A sprung lever, 50 mm high, rocks 20 degrees on this upright pin and slides up 2 mm with it. The lever's end walls are 2.5 mm thick and the two fixed lugs inside it 4.3 mm thick, all with 3.2 mm holes; up to 2.1 mm of free gap lies between a wall and its lug. At worst, a hard push on the lever puts 120 N across the pin, shared by both ends. The pin must stay captive in the lever, come out for service, and resist buffer splashes; with four levers on each cell, 8,000 are wanted a year.

Each end carries 60 N. From the middle of the lever's wall to the middle of the lug is 1.25 + 2.1 + 2.15 = 5.5 mm, so the bending moment is 330 N mm. In a 3 mm pin that makes 125 MPa, below the yield of stainless steel 304 (about 210 MPa), which also resists the buffer. The 3.2 mm holes leave 0.2 mm for free turning.

At this volume, heading from wire is quicker than turning and wastes little. One blow forms the head, 5.5 mm wide and 1.3 mm high, which rests on top of the lever so that the pin rises with it.

At the lower end, a turned groove of 2.3 mm diameter takes a standard E-clip, which a screwdriver removes. The groove lets the clip sit 50.3 mm below the head: the lever's height plus 0.3 mm of play. The pin is 53 mm long, which leaves 2.1 mm of full diameter beyond the groove to back the clip.

The part in FreeCAD (millimetres):

```python
"""Hinge pin."""

import FreeCAD as App
import Part
from FreeCAD import Vector

PLAY = 0.3
PIN_D = 3
PADDLE_HIGH = 50
PIN_L, PIN_HEAD_D, PIN_HEAD_T, CLIP_D, CLIP_T, GROOVE_PLAY = 53, 5.5, 1.3, 2.3, 0.6, 0.05  # groove to DIN 6799
CLIP_AT = PADDLE_HIGH + PLAY + CLIP_T

head = Part.makeCylinder(PIN_HEAD_D / 2, PIN_HEAD_T)
shank = Part.makeCylinder(PIN_D / 2, PIN_L, Vector(0, 0, -PIN_L))
pin = head.fuse(shank).removeSplitter()

groove_at = Vector(0, 0, -CLIP_AT)
groove = Part.makeCylinder(PIN_D, CLIP_T + GROOVE_PLAY, groove_at)
groove = groove.cut(Part.makeCylinder(CLIP_D / 2, CLIP_T + GROOVE_PLAY, groove_at))
pin = pin.cut(groove)

result = pin
Part.show(result)
```
